- Front cover of a dry electric thruster motor, and its joint to the arm that carries it. Works at 500 m, 50 bar.
- Datum: the motor housing's front face and the shaft's axis. The housing has a 60 mm bore and six M4 threads on a 68 mm circle; the carrying arm points midway between two of them.
- A 6001 bearing (28 × 8 mm) reaches from 0.5 mm in front of that face to 7.5 mm behind it, with a 0.2 mm shim in front. It pushes forward with 523 N.
- A plastic duct ring, 5 mm thick with a 56.6 mm bore, is clamped round the cover by the housing's screws, each in a 6 mm steel sleeve that stands on the cover.
- The carrying arm meets it square to the shaft, 29 mm in front of the face. Its shoulder, 36 mm across, stands 21 mm from the shaft's axis; its spigot is 18 mm across and 11 mm long, with an O-ring. It has three M4 threads at 14 mm radius, evenly spaced, one of them straight in front of its axis.
- A 12 mm motor connector, 14 mm long, sits behind the spigot. The motor's three phase wires and its Hall wires pass.
- Twenty a year.

This one piece seals two joints, carries a bearing and leads water past the hub, so I turn it from solid 6061-T6. The mill then adds the arm's seat and the holes. I anodise it last, so that the bore for the arm's O-ring is coated too; only the seats of the arm's screws, and those of the housing's screw sleeves on the flange, stay bare, to join both the cover and the housing to the thruster's zinc anode.

The body is 56 mm across with a 14 mm radius at its tip. A 76 mm flange, 5 mm thick, takes the housing's screws and backs the duct's ring. Behind it, a 59.9 mm spigot with an O-ring groove enters the housing. The bearing's seat is bored inside that spigot; its solid shoulder takes the 523 N.

The side flat lies 21 mm from the axis. From it an 18 mm reamed bore with a lead-in takes the arm's O-ring, and a 12 mm bore holds the connector. An 8 mm hole beyond meets another beside the bearing, so the wires stay dry.

The arm's three screws enter from the far side, with their heads sunk in counterbores.

The part in build123d (millimetres):

```python
"""Thruster nose. z runs backward along the shaft, from the axis of the carrying arm (the stalk), which comes from +x; the housing's front face is at z = 29."""

import math
from build123d import *

HUB_R, NOSE_R, NOSE_TIP, NOSE_FLAT = 38, 28, -45, 21
NOSE_FLANGE = 24
HOUSING_FROM = 29
HUB_SCREW_R = 34
STATOR_R = 30
PROP_BEARINGS = (28.5, 72)
PROP_BEARING_D = 28
PROP_BEARING_W = 8
BEARING_RELIEF = 12
SHIM_T = 0.2
STALK_TIP = 10
STALK_R, STALK_PILOT, STALK_BORE, STALK_SCREW_R, STALK_SCREW_SEAT = 18, 9, 6, 14, -19  # a spigot, and three screws through the nose
MOTOR_SOCKET_L = 14
DOWN = (Align.CENTER, Align.CENTER, Align.MAX)
LEAD_IN = 0.4
PORT_RAMP = (0.7, 1.2)  # the O-ring's lead-in in a reamed hole: so much wider on the radius, and so long
CLEAR = {3: 3.4, 4: 4.5, 5: 5.5, 6: 6.6, 8: 9}


def polar(r, angle):
    return r * math.cos(math.radians(angle)), r * math.sin(math.radians(angle))


def ring_of(r, count, start=0):
    return [polar(r, start + k * 360 / count) for k in range(count)]


def facing(point, way):
    """A place whose z points along way."""
    return Plane(point, z_dir=way).location


def outline(*corners):
    """A closed outline. A corner's third number rounds it, or chamfers it if negative."""
    with BuildSketch() as sketch:
        with BuildLine():
            Polyline(*[c[:2] for c in corners], close=True)
        make_face()
        for x, y, size in (c for c in corners if len(c) == 3):
            corner = sketch.vertices().sort_by_distance((x, y, 0))[0]
            fillet(corner, size) if size > 0 else chamfer(corner, -size)
    return sketch.sketch


def seal_groove(r, z, cord):
    """Corners of an O-ring groove in a spigot of radius r, from z upward."""
    depth, width = {2: (1.5, 2.7), 3.5: (2.7, 4.7)}[cord]
    return [(r, z), (r - depth, z), (r - depth, z + width), (r, z + width)]


def drilled(d, depth):
    Cylinder(d / 2, depth, align=DOWN, mode=Mode.SUBTRACT)


def blind_reamed(d, depth, lead_in=(LEAD_IN, LEAD_IN)):
    """An H7 bore down from the current places, and its drill beyond."""
    r, floor = d / 2, -depth - 1.5
    section = outline((0, 0), (r + lead_in[0], 0), (r, -lead_in[1]), (r, -depth), (r - 0.1, -depth), (r - 0.1, floor), (0, floor))
    add(revolve(Plane.XZ * section, Axis.Z, mode=Mode.PRIVATE), mode=Mode.SUBTRACT)


def thruster_nose_section():
    spigot, mouth, shoulder = STATOR_R - 0.05, PROP_BEARINGS[0] + PROP_BEARING_W, PROP_BEARINGS[0] - SHIM_T
    return outline((0, NOSE_TIP), (NOSE_R, NOSE_TIP, 14), (NOSE_R, NOSE_FLANGE), (HUB_R, NOSE_FLANGE), (HUB_R, HOUSING_FROM), (spigot, HOUSING_FROM), *seal_groove(spigot, HOUSING_FROM + 2, 2),
                   (spigot, mouth, -0.5), (PROP_BEARING_D / 2, mouth, -0.5), (PROP_BEARING_D / 2, shoulder), (BEARING_RELIEF, shoulder), (BEARING_RELIEF, shoulder - 1.3), (0, shoulder - 1.3))


STALK_SCREWS = ring_of(STALK_SCREW_R, 3, 60)

with BuildPart() as nose:
    revolve(Plane.XZ * thruster_nose_section(), Axis.Z)
    with Locations((NOSE_R, 0, 0)):
        Box(2 * (NOSE_R - NOSE_FLAT), 2 * NOSE_R, 2 * STALK_R + 1, mode=Mode.SUBTRACT)  # seat of the stalk
    with Locations(facing((NOSE_FLAT, 0, 0), (1, 0, 0))):
        blind_reamed(2 * STALK_PILOT, NOSE_FLAT - STALK_TIP + 1, PORT_RAMP)
        drilled(2 * STALK_BORE, NOSE_FLAT - STALK_TIP + MOTOR_SOCKET_L)
        drilled(8, NOSE_FLAT + 20)
    with Locations(*[facing((-NOSE_R, y, z), (-1, 0, 0)) for z, y in STALK_SCREWS]):
        CounterBoreHole(CLEAR[4] / 2, 3.75, NOSE_R + STALK_SCREW_SEAT)
    with Locations((-20, 0, PROP_BEARINGS[0] + PROP_BEARING_W)):
        drilled(8, PROP_BEARINGS[0] + PROP_BEARING_W + 5)  # motor leads
    with Locations(*[(x, y, HOUSING_FROM) for x, y in ring_of(HUB_SCREW_R, 6, 30)]):
        drilled(CLEAR[4], HOUSING_FROM - NOSE_FLANGE)

result = nose.part
```
